- Forms two adjoining sides of a hydraulic oil tank: the rear, 1450 mm long, and the pump's side, 1000 mm. Another piece forms the other two.
- Height between floor and lid: 1130 mm. Datum: the upright corner between the two sides, and the tank's floor.
- Rear side: a level gauge with two M12 hollow bolts, one above the other, 975 mm from the corner, at heights of 723 and 977 mm. Its nuts go on inside.
- Pump's side: a suction pipe of 88.9 mm outside diameter, 900 mm from the corner and 213 mm up, welded in oil-tight.
- Load: the oil's own head, about 10 kPa at the floor, and part of the weight of the valves on the lid.
- 40 a year.

Each upright seam of a tank is a possible leak. Folding two sides from one sheet leaves only two of them in the whole tank, and the sheet is still only about 2.45 m long. All four sides in one would need twice that and three folds.

The sheet is S235, 4.76 mm thick, stiff enough for sides this large and easy to weld oil-tight. It is bent once, with an inside radius of one and a half thicknesses. The short side stops a sheet's thickness early, so that it butts against the inside of the opposite wall and leaves a corner for the weld.

All holes are laser-cut before folding and lie well away from the bend. The gauge gets two 14 mm holes, 254 mm apart. The suction pipe gets 90.5 mm, a gap of 0.8 mm a side that the weld still closes easily. A hole of 89.1 mm, with 0.1 mm a side, is too tight: pipe of this size may be 1% oversize, which is 89.8 mm, and then does not go in. Paint finishes it.

The model, in OpenSCAD:

```openscad
/*
Oil tank rear wall.

The origin is the middle of the tank, on its floor. The rear side faces -Y and
the pump's side +X, so the corner between them is at X 725, Y -500.
*/

$fn = 96;

T5 = 4.76;
T6 = 6.35;
T19 = 19.05;
CLEAR_12 = 14;

WELD_GAP = 0.8; // a side; the pipe may be 1% oversize
OIL_L = 1450;
OIL_W = 1000;
OIL_H = 1130;
SKID = 101.6;
OIL_Z = SKID + T6;
PUMP_Y = 230;
PUMP_H = 200;
HATCH = [250, 180];
SUCTION_D = 88.9;
SUCTION_Y = PUMP_Y - 630;
GAUGE_L = 254;
GAUGE_Z = 850;

BEND = 1.5 * T5; // inside radius

x = OIL_L / 2;
y = OIL_W / 2;

eps = 0.1;

// Points of a quarter bend around centre c, from angle a to angle b.
function arc(c, r, a, b, n = $fn / 4) = [
    for (i = [0:n])
        let (t = a + (b - a) * i / n)
        c + r * [cos(t), sin(t)]
];

// Half the wall of a tank; two close it.
module wall() {
    c = [x - T5 - BEND, -y + T5 + BEND];

    linear_extrude(OIL_H)
        polygon(concat(
            [[-x, -y]],
            arc(c, BEND + T5, -90, 0),
            [[x, y - T5], [x - T5, y - T5]],
            arc(c, BEND, 0, -90),
            [[-x, -y + T5]]
        ));
}

difference() {
    wall();

    // Gauge bolts
    for (z = [-GAUGE_L / 2, GAUGE_L / 2])
        translate([-HATCH[0], -y - eps, GAUGE_Z + z])
            rotate([-90, 0, 0])
                cylinder(d = CLEAR_12, h = T5 + 2 * eps);

    // Suction pipe
    translate([x - T5 - eps, -SUCTION_Y, SKID + T19 + PUMP_H - OIL_Z])
        rotate([0, 90, 0])
            cylinder(d = SUCTION_D + 2 * WELD_GAP, h = T5 + 2 * eps);
}
```
